This rod keeps a robot's wrist level. It joins two parallel pins, 1,350 mm apart, and rocks on them with every move. The pins point at each other's sides: one stands on a face at z = 0 and points up, the other hangs from a face at z = 74 and points down. On each, a sealed spherical roller bearing of 50 × 90 × 28 mm sits from 10 to 38 mm off the pin's own face; behind it comes a lock nut, and the pin ends 55 mm off. The bearings must be held endways and stay clean when the robot is hosed down.

At rest the wrist puts 1.6 kN m into the linkage, whose lever shrinks to 175 mm: 9 kN in the rod. Allow twice that in motion, in push and pull. We build 400 a year.

The load is 18 kN either way, so buckling comes first. A round bar of 46 mm in ductile iron bears about π² × 169,000 × 220,000 / 1,350² = 200 kN, more than enough, and the load stresses the bar with only 28 MPa, although it runs up to 9 mm beside the bar's axis. Casting forms bar and eyes in one piece, with no weld in a part that reverses its load. The bar thickens to 56 mm towards each eye.

The eyes are 64 mm wide, which leaves 5 mm to the face on either side. At 120 mm outside they keep about 15 mm of iron round the bearing.

Each bearing is pressed against a 5 mm lip and held by a circlip in a groove. Since the pins come from opposite sides, the two bores open on opposite sides too, towards their nuts. The bore runs on past the circlip, so that a press-in cap can close it against water.

CAD program (CadQuery, mm):

```python
"""Upper rod. Here z = 0 is the middle of the eyes, 37 mm above the face that the upright pin stands on. The hanging pin is at x = 0, the upright one at x = 1350."""

import math
import cadquery as cq

UPPER_ARM = 1350
DRAFT = 1.5
LEAD_IN = 0.5
SEAT_GRIP = 0.03
ROD_BEARING = (50, 90, 28)
EYE_BORE = ROD_BEARING[1] - SEAT_GRIP
EYE_R = 60
EYE_WIDTH = 64
EYE_LIP = 5
CIRCLIP = (93.5, 3.15)
LEVEL_ROD_D = 46
LEVEL_NECK_D = 56
LEVEL_NECK = 190
EYE_STEPS = ((EYE_BORE, EYE_WIDTH - EYE_LIP), (80, EYE_WIDTH + 1))


def slab(radius, face, edge, draft=DRAFT):
    """A cast plate or boss: widest at the parting, drafted toward its face or faces, with rounded edges there."""
    d = 2 * (radius - face * math.tan(math.radians(draft)))
    plate = turned([(0, -face), (d, -face), (2 * radius, 0), (d, face), (0, face)])
    return plate.faces("|Z").edges().fillet(edge)


def turned(profile):
    """A solid of revolution about Z through corners (diameter, z)."""
    return (
        cq.Workplane("XZ")
        .polyline([(d / 2, z) for d, z in profile])
        .close()
        .revolve(360, (0, 0), (0, 1))
    )


def bore(steps):
    """The room of a stepped bore below z = 0, with a lead-in at each mouth that takes a part, and the circlip groove."""
    (seat_d, shoulder), (lip_d, end) = steps
    floor = ROD_BEARING[2] - shoulder
    return turned([
        (0, 4),
        (seat_d + 2 * LEAD_IN, 4),
        (seat_d + 2 * LEAD_IN, 0),
        (seat_d, -LEAD_IN),
        (seat_d, floor + CIRCLIP[1]),
        (CIRCLIP[0], floor + CIRCLIP[1]),
        (CIRCLIP[0], floor),
        (seat_d, floor),
        (seat_d, -shoulder),
        (lip_d + 2 * LEAD_IN, -shoulder),
        (lip_d, -shoulder - LEAD_IN),
        (lip_d, -end),
        (0, -end),
    ])


length = UPPER_ARM
half = [(0, 30), (LEVEL_NECK_D, 30), (LEVEL_NECK_D, LEVEL_NECK), (LEVEL_ROD_D, LEVEL_NECK + 12)]
rod = turned(half + [(d, length - x) for d, x in half[::-1]]).rotate((0, 0, 0), (0, 1, 0), 90)

eye = slab(EYE_R, EYE_WIDTH / 2, edge=4)
for x in (0, length):
    rod = rod.union(eye.translate((x, 0, 0)))

room = bore(EYE_STEPS).translate((0, 0, EYE_WIDTH / 2))
rod = rod.cut(room.rotate((0, 0, 0), (1, 0, 0), 180))
rod = rod.cut(room.translate((length, 0, 0)))

result = rod
```
